- Middle housing of a 40 mm servomotor. It holds the wound stator, carries its heat away and joins the front shield to the rear band. Both are 40 mm outside.
- Datum: front seam, z rearwards. The shield enters with a pilot of 37.94 mm, 2 mm long. The band starts at z = 60 with a socket of 38 mm, 2.2 mm deep.
- Steel stack: 36.08 ±0.035 mm, z = 20 to 62, entered from the rear. Ahead of it stands an insulator of 34.5 mm.
- The stack must not turn under 0.8 N·m. It has a groove at -20°, 2.1 mm wide, with its floor at radius 15.8 mm.
- Three 2 mm screws (60°, 180°, 300°) and a 2 mm dowel (-20°) run past at radius 16.9 mm.
- Up to z = 14, a brake of 35.4 mm stands inside.
- End clamp up to 3.6 kN hot. Temperature up to 130 °C. 3,000 a year.

The stack needs a tight seat that also conducts heat, so I shrink an aluminium tube on it. The bore is 36 JS7, 0.08 mm under the stack. At 215 °C it opens by 0.166 mm and drops over the largest stack.

The wall is 2 mm. At the tightest pair the bore stretches by 0.1275 / 36, at most 244 MPa against about 275 MPa yield.

A ledge of 35 mm bore, z = 17 to 20, stops the stack and lets the insulator through. Four round notches in it pass the screws and the dowel. From z = 55 the bore widens to 36.3 mm as an entry. The M2 grub hole at z = 57.5 lies there, clear of the stressed seat. Its screw enters the stack's groove and keeps it from turning even if the fit loosens hot.

The tube is turned from tube stock, with outside, rear pilot and seat in one chucking, so that they run true to each other.

The model, in CadQuery:

```python
"""Stator tube."""

import math
import cadquery as cq

BODY_D = 40
BORE_D = 36
Z_FLANGE = 14
SHIELD_L = 22
TUBE_L = 60
Z_TUBE = Z_FLANGE + SHIELD_L
SEAM, LEAD_IN = 0.15, 0.3  # chamfers
PLAY = 0.06
PILOT_D, PILOT_L, SOCKET_L = 38, 2, 2.2  # each section centres in the next
M2 = 2
TIE_ANGLES = (60, 180, 300)
DOWEL_ANGLE = 20
Z_GRUB = 93.5
LEDGE_D, LEDGE_L, LEDGE_NOTCH_D, LEDGE_NOTCH_R = 35, 3, 4, 15.95  # the stator's shoulder
Z_SEAT_END = 92
ENTRY_D = 36.3
PASSING = (*TIE_ANGLES, -DOWEL_ANGLE)  # what runs past the brake and the ledge
Z_STACK = 56


def polar(r, angle):
    return r * math.cos(math.radians(angle)), r * math.sin(math.radians(angle))


def broken(points):
    """A contour of (radius, z) with the corners chamfered that carry a third number."""
    out = []
    for before, p, after in zip(points[-1:] + points[:-1], points, points[1:] + points[:1]):
        if len(p) == 2:
            out.append(p)
            continue
        for q in (before, after):
            part = p[2] / math.dist(p[:2], q[:2])
            out.append((p[0] + (q[0] - p[0]) * part, p[1] + (q[1] - p[1]) * part))
    return out


def plain(d, length, edge=LEAD_IN):
    return [(d / 2, 0, edge), (d / 2, length, edge)]


def radial(angle, z):
    """The plane across a radial hole, on the axis."""
    return cq.Plane(origin=(0, 0, z), xDir=(0, 0, 1), normal=(*polar(1, angle), 0))


R_BODY, R_BORE, R_SOCKET, R_PILOT = BODY_D / 2, BORE_D / 2, PILOT_D / 2, (PILOT_D - PLAY) / 2
LEDGE, TUBE_TOP = Z_STACK - Z_TUBE, TUBE_L + PILOT_L
TUBE_OUT = [*plain(BODY_D, TUBE_L, SEAM), (R_PILOT, TUBE_L), (R_PILOT, TUBE_TOP, LEAD_IN)]
TUBE_IN = [(R_SOCKET, 0, LEAD_IN), (R_SOCKET, SOCKET_L), (R_BORE, SOCKET_L, LEAD_IN), (R_BORE, LEDGE - LEDGE_L), (LEDGE_D / 2, LEDGE - LEDGE_L), (LEDGE_D / 2, LEDGE),
           (R_BORE, LEDGE), (R_BORE, Z_SEAT_END - Z_TUBE - 1), (ENTRY_D / 2, Z_SEAT_END - Z_TUBE), (ENTRY_D / 2, TUBE_TOP, SEAM)]

notches = (
    cq.Workplane("XY", origin=(0, 0, LEDGE - LEDGE_L))
    .pushPoints([polar(LEDGE_NOTCH_R, a) for a in PASSING])
    .circle(LEDGE_NOTCH_D / 2)
    .extrude(LEDGE_L)
)
grub_hole = cq.Workplane(radial(-DOWEL_ANGLE, Z_GRUB - Z_TUBE)).circle(M2 / 2).extrude(R_BODY + 1)

result = (
    cq.Workplane("XZ")
    .polyline(broken(TUBE_OUT + TUBE_IN[::-1]))
    .close()
    .revolve(360, (0, 0, 0), (0, 1, 0))
    .cut(notches)
    .cut(grub_hole)
)
```
